- Shaft of a small outrunner motor for a drone. It guides the rotor; the torque passes from the magnets straight to the propeller and not through the shaft.
- Datum: z up from the underside of the motor's pad.
- Two ball bearings with 2 mm bores, at z 2.9 to 5.4 and 7.4 to 9.9. They slide onto the shaft.
- An aluminium rotor top with a 2.00 mm bore, z 9.9 to 12.7. The shaft must stay in it by itself.
- Below the lower bearing a DIN 6799 clip of size 1.5 (0.4 mm thick) holds the rotor down against its thrust.
- Load: 10 N sideways or upward at the propeller, about z 14.5.
- Up to 10,000 rpm, outdoors. 2,000,000 a year.

This is a plain pin needed two million times a year, so the blank is cold headed, without the waste of turning it from bar. The clip groove is then turned, the pin is hardened to 50 HRC, and the diameter is ground last for the bearings and the press fit. Stainless 420 hardens and resists damp air.

The shaft is 11.1 mm long. It measures 2.00 mm through both bearings and 2.02 mm above z 9.9. So the bearings slide on from below, and only the part in the rotor top is a press fit.

The groove is 0.45 mm wide and 1.5 mm across at its floor, directly under the lower bearing. The clip therefore bears on the inner ring and leaves little end play.

A 10 N side push bends the shaft at the upper bearing with about 59 N mm. Over 0.785 mm³ that is 75 MPa. Both ends are chamfered for fitting.

CAD program (FreeCAD, mm):

```python
"""Motor shaft."""

import FreeCAD as App
import Part
from FreeCAD import Vector

TUBE_Z = 2.9
TUBE_TOP = 9.9
SHAFT_D = 2
PRESS = 0.02
SHAFT_Z = 1.9
BEARING_Z = (TUBE_Z, 7.4)
BELL_TOP = 12.7
CLIP_GROOVE = (BEARING_Z[0] - 0.45, BEARING_Z[0], 1.5)  # for a DIN 6799 clip of size 1.5, just below the bearings' housing so that the clip slides on sideways


def make_motor_shaft():
    r, (z0, z1, d) = SHAFT_D / 2, CLIP_GROOVE
    points = [(0, SHAFT_Z - 0.3), (r - 0.15, SHAFT_Z - 0.3), (r, SHAFT_Z - 0.15), (r, z0), (d / 2, z0), (d / 2, z1), (r, z1), (r, TUBE_TOP), (r + PRESS / 2, TUBE_TOP),
              (r + PRESS / 2, BELL_TOP - 0.3), (r - 0.2, BELL_TOP), (0, BELL_TOP)]
    profile = Part.makePolygon([Vector(x, 0, z) for x, z in points + points[:1]])
    return Part.Face(profile).revolve(Vector(0, 0, 0), Vector(0, 0, 1), 360)


result = make_motor_shaft()
Part.show(result)
```
